The front bearing of a small servo motor has to be held in its bracket so that the rotor has no end float. Your piece does that from behind.

Datum is the motor's mounting face. The bearing's outer ring is 35 in diameter and ends at 10.0 mm. The bracket's face round it ends at 9.8, inside a recess of 51.2 diameter. Three M2.5 threads lie at radius 22, at 20, 140 and 260 degrees. Posts of the winding come down to 11.6 mm; screw heads stand between them.

The rotor is already in place when the piece goes on, so a body of 24.7 diameter must pass through it. Thrust on the shaft pushes the ring toward it with 98 N. Only the outer ring may be touched. Dry, warm air; 30,000 a year.

A flat washer with three holes is enough, blanked in one stroke from DC01 sheet, tumbled and zinc plated.

The 31 mm bore laps the outer ring by 2 mm and passes the rotor with 3.1 mm a side. The outside is 50.6 mm, 0.3 mm a side inside the recess. Holes of 2.9 mm let the M2.5 screws find their threads.

The ring stands 0.2 mm above the bracket. The screws therefore pull the plate onto the ring first. At some 160 N a screw the plate has bent until its rim meets the bracket, and by then it presses the ring with about 470 N. The narrowest bearing, 0.12 mm under width, stands only 0.08 mm proud and still gets about 190 N, against 98 N of thrust, so the clamp holds whatever the bearing's width tolerance. Each screw sees 33 N of thrust on top of that.

Thickness is 1.2 mm. From the ring at 10.0 the plate ends at 11.2, which leaves 0.4 mm to the winding's posts; 1.5 mm sheet would leave 0.1.

The part in OpenSCAD (millimetres):

```openscad
// Bearing retainer. Origin: the middle of the face that lies on the bearing's ring, 10.0 behind the mounting face; z runs toward the winding.

$fn = 96;

RETAINER_D = 50.6;
RETAINER_BORE = 31;
RETAINER_T = 1.2;
RETAINER_SCREW_R = 22;
RETAINER_SCREW_ANGLES = [20, 140, 260];
M25_CLEAR = 2.9;

module retainer() {
    linear_extrude(RETAINER_T)
        difference() {
            circle(d = RETAINER_D);
            circle(d = RETAINER_BORE);
            for (angle = RETAINER_SCREW_ANGLES)
                rotate(angle)
                    translate([RETAINER_SCREW_R, 0])
                        circle(d = M25_CLEAR);
        }
}

retainer();
```
